A toy robot's claw has two fingers, each turning by hand on its own upright bar, 3.2 mm thick and free over 11.8 mm between two ears; the bars stand 16 mm apart. Closed on each other, the fingers must hold a 5 g object by friction alone and stay where the child leaves them, and each must come off its bar and go back on without tools. The toy is used indoors by children of eight and over, so there may be no sharp tip, and the yearly need is 100,000.

To hold 0.05 N between two faces with a friction of 0.3, each finger must press with 0.08 N. At 13 mm from the bar that is about 1 N mm.

A clip gives this without a further piece. Its bore is moulded at 2.9 mm for the 3.2 mm bar, so each jaw is sprung open by 0.15 mm. A 1 mm slot behind the bore leaves jaws 1.2 mm thick that can bend; they press with roughly 4 N each, which gives some 4 N mm of friction, to be tested. The mouth flares, so the finger snaps on from the side. The throat behind the flare is 2.6 mm wide: to pass the bar each jaw opens by 0.3 mm at 5.6 mm from its root, which strains it by 1.7%, and ABS yields at some 2 to 2.5%. A throat of 2.15 mm would open each jaw by 0.53 mm and strain it by 2.6%, so the grip would slacken as the finger is taken off and put back.

The tip is a blunt block, 6.4 mm square and 8 mm long, ending 13 mm from the bar, so two fingers can meet across the 16 mm. A 3.2 mm bore, 6.6 mm deep from its end, leaves side walls of 1.6 mm at the thinnest and a floor of 1.4 mm.

It is moulded in ABS and parted through its middle; one slide cores the tip.

CAD program (CadQuery, mm):

```python
"""Finger. A clip whose two jaws are moulded closer than the bar on Z that they squeeze, and a hollow tip."""

import cadquery as cq

PITCH = 8
DRAFT = 0.6
BAR_D = 3.2
FINGER_TIP = 13
FINGER_W = 6.4
CLIP_W = 3.2
CLIP_SQUEEZE = 0.3

clip = (
    cq.Workplane("XY")
    .circle(2.8)
    .extrude(CLIP_W / 2, both=True)
    .union(cq.Workplane("XY").box(6, 3.4, CLIP_W, centered=(False, True, True)))
    .cut(cq.Workplane("XY").circle((BAR_D - CLIP_SQUEEZE) / 2).extrude(CLIP_W, both=True))
    .cut(cq.Workplane("XY").box(FINGER_TIP - PITCH, 1, 2 * CLIP_W, centered=(False, True, True)))
)

# the throat, where this mouth meets the bore, is 2.6 wide, so that the jaws pass the bar without yielding
mouth = (
    cq.Workplane("XY")
    .polyline([(0, 1.25), (-1.3, 1.35), (-3, 2), (-3, -2), (-1.3, -1.35), (0, -1.25)])
    .close()
    .extrude(CLIP_W, both=True)
)

# drafted both ways from its middle
tip = (
    cq.Workplane("XY")
    .center(FINGER_TIP - PITCH / 2, 0)
    .rect(PITCH, FINGER_W)
    .extrude(FINGER_W / 2, both=True, taper=DRAFT)
)

hollow = (
    cq.Workplane("YZ", origin=(FINGER_TIP, 0, 0))
    .circle(BAR_D / 2)
    .extrude(-(PITCH - 1.4))
)

result = clip.cut(mouth).union(tip).cut(hollow)
```
